Swinging arm that carries the left drive wheel of a mobile robot (left as seen from in front of the robot) and presses it on the floor. Datum: wheel axis and the tyre's middle plane.

- Pivot: Ø16 shoulder screw, 95 mm ahead and 33 below. Block and screw head leave 32 mm, from 22 to 54 inboard. Flanged bushes: Ø18 outside, flanges 0.9.
- Wheel bearing: 52 x 20.6, outer face 22.9 inboard. A flat retainer with four M4 screws on Ø76 clamps it.
- Gearmotor: flange face 53 inboard, spigot Ø50 x 3, four M5 on Ø70.
- Spring: Ø30, upright, 70 behind and 38 inboard, its foot 23 below. A fixed Ø13 guide runs down through it.
- Base plate: its top is 50 below, and stops the swing downward.
- Swing ±4°. Tyre load up to 340 N; knocks of 1000 N on the upper stop, which surrounds the guide.
- 10 a year.

Bearing, motor and pivot all need true bores square to one plate, so I mill this from 35 mm 6061-T6 plate, faced on both sides to 30 mm. With 0.9 mm bush flanges on both sides it fills the 32 mm gap but for 0.2 mm of play.

The bearing seat is bored 20.5 mm deep from outside. The bearing stands 0.1 proud, so the retainer clamps the ring and not the plate. Rings come up to 0.12 mm narrower than 20.6, so I measure each bearing and bore its seat 0.1 mm shallower than that. Behind it a Ø44 bore leaves a shoulder 4 mm wide, and a Ø50.1 recess centres the motor. Apart from the screw holes, the wall round the seat is at least 12 mm thick.

The pivot bore is Ø18, reamed right through for both bushes. It has to hold the wheel upright alone.

The tail is low, to leave height for the spring, and about 15 mm thick there. Its Ø17 hole gives the guide 2 mm all round for the swing. A 1000 N knock on the stop bends the tail's root to about 30 MPa. The underside slopes so that the tail's end meets the base plate at 4°.

CAD program (CadQuery, mm):

```python
"""Left rocker, drawn in its place in the robot: x = 0 is the robot's middle, z = 0 the floor, and ahead is -y.
The wheel's axis lies at y = 0, z = 75, and the tyre's middle plane at x = -240."""

import math
import cadquery as cq

SEAT = 0.005


class BOTTOM:
    top = 25


class WHEEL:
    r = 75


class BEARING:  # 3205
    r = 26
    width = 20.6


class ROCKER:
    x = (187, 217)
    pivot = (-95, 42)
    swing = 4
    heel = -111
    tail = 100
    tail_top = 52
    hub = 38
    spring_y = 70
    sleeve_hole = 17
    circle = 35


class RETAINER:
    circle = 38
    nip = 0.1  # nip: how far the bearing stands proud of its rocker


class PIVOT:  # ISO 7379; bushes ISO 3547, which come oversize for a seat in H7
    bush = (18, 12)


PITCH = {4: 0.7, 5: 0.8}  # coarse


def sin(angle):
    return math.sin(math.radians(angle))


def cos(angle):
    return math.cos(math.radians(angle))


def rocker_outline():
    """As (y, z). The tail meets the bottom plate when the wheel hangs. A third number rounds that corner."""
    k, (y, z) = ROCKER, ROCKER.pivot
    tail, top = z - (z - BOTTOM.top - (k.tail - y) * sin(k.swing)) / cos(k.swing), WHEEL.r + k.hub
    return [(k.tail, tail), (k.tail, k.tail_top, 2), (k.hub, k.tail_top, 10), (k.hub, top, 10), (3 - k.hub, top, 10), (k.heel, z + 16, 8), (k.heel, BOTTOM.top + 2)]


def make_rocker():
    """Threads are plain, and a blind one has its core drilled two pitches deeper."""
    k = ROCKER
    inner, outer = -k.x[0], -k.x[1]
    middle = (inner + outer) / 2
    outline = rocker_outline()

    body = cq.Workplane("YZ", origin=(outer, 0, 0)).polyline([p[:2] for p in outline]).close().extrude(inner - outer)
    for y, z, r in (p for p in outline if len(p) > 2):
        body = body.edges(cq.selectors.NearestToPointSelector((middle, y, z))).fillet(r)

    # Outer side, centred on the wheel's axis: local x is up, local y is back
    pivot_y, pivot_z = k.pivot
    body = (
        body.copyWorkplane(cq.Workplane("ZY", origin=(outer, 0, WHEEL.r)))
        .pushPoints([(pivot_z - WHEEL.r, pivot_y)])
        .hole(PIVOT.bush[0])
        .polarArray(RETAINER.circle, 45, 360, 4)
        .cboreHole(4 - PITCH[4], 4, 8, 8 + 2 * PITCH[4])
        .pushPoints([(0, 0)])
        .hole(44)
        .pushPoints([(0, 0)])
        .cskHole(2 * (BEARING.r - SEAT), 2 * BEARING.r + 1, 90, BEARING.width - RETAINER.nip)
    )

    # Inner side
    body = (
        body.copyWorkplane(cq.Workplane("YZ", origin=(inner, 0, WHEEL.r)))
        .polarArray(k.circle, 45, 360, 4)
        .cboreHole(5 - PITCH[5], 5, 14, 14 + 2 * PITCH[5])
        .pushPoints([(0, 0)])
        .hole(50.1, 4)
    )

    # Top of the tail, for the spring's sleeve
    return (
        body.copyWorkplane(cq.Workplane("XY", origin=(middle, k.spring_y, k.tail_top)))
        .pushPoints([(0, 0)])
        .hole(k.sleeve_hole, k.tail_top - BOTTOM.top - 8)
    )


result = make_rocker()
```
